Design the support that holds a transformer coil off its core limb where the limb is flat and the coil's bore is round.

- Positions are from the limb's axis and the coil's lower end.
- The limb is wrapped in three glass-tape bands, whose flat faces lie 117 mm out, 1 mm proud of the steel. They cover 37 to 77, 237 to 277 and 437 to 477 mm of the height.
- The coil's inner cylinder has a round bore of 131 mm radius and ends 510 mm up.
- The support is driven in from above after the coil is lowered, and has to pass the bands. All three must then back it fully.
- Oil rises in the gap between limb and coil, so most of the gap has to stay open.
- The coil must stay centred in a short circuit; its own turns carry the radial force.
- The surroundings are oil at up to 100 °C. No conducting parts are allowed here.
- Yearly need: 600.

A round rod suits a gap with one flat and one curved side. It touches each along a line, however it turns while it is driven, and it leaves the gap open for oil on both sides. Its diameter is the gap at the middle of the flat: 131 − 117 = 14 mm.

The rod ends level with the cylinder's top. Its lower end is mitred at 60° from square, with the long side against the coil, so that the slope slides over the edges of the bands. On 14 mm this slope is 14 × tan 60° = 24 mm long. It runs from 5 to 29 mm above the coil's lower end. The lowest band starts at 37 mm, so every band has the full rod against it.

Densified wood is an insulator that works in hot oil and stands being driven. Rod of this diameter only has to be sawn twice, once square and once at the mitre.

The part in CadQuery (millimetres):

```python
"""Support rod. Z = 0 is the coil's lower end; the origin lies on the rod's own axis, 124 mm from the limb's axis, which is toward -X."""

import math

import cadquery as cq

LV_FOIL = (480, 1)
DISCS, DISC_H, DISC_GAP, TAP_BREAK, END_GAP = 14, 13.5, 3, 10, 24  # discs in each half of an HV coil; the taps lie at the break between the halves
DISC_PITCH = DISC_H + DISC_GAP
HALF_H = DISCS * DISC_PITCH - DISC_GAP
COIL_H = 2 * (END_GAP + HALF_H) + TAP_BREAK  # each coil is dried, pressed and packed to this height before it goes on its limb
TUBE_H, EDGE_H = COIL_H - 4, (COIL_H - LV_FOIL[0]) / 2  # cylinders and strips end short of the upper ring, which presses the conductors
SUPPORT_ROD_D = 14
TIP_MITRE = 60

rise = SUPPORT_ROD_D * math.tan(math.radians(TIP_MITRE))
tip = (
    cq.Workplane("XZ")
    .polyline([
        (-SUPPORT_ROD_D, EDGE_H - rise),
        (SUPPORT_ROD_D, EDGE_H - rise),
        (-SUPPORT_ROD_D, EDGE_H + rise),
    ])
    .close()
    .extrude(SUPPORT_ROD_D, both=True)
)

result = cq.Workplane("XY").circle(SUPPORT_ROD_D / 2).extrude(TUBE_H).cut(tip)
```
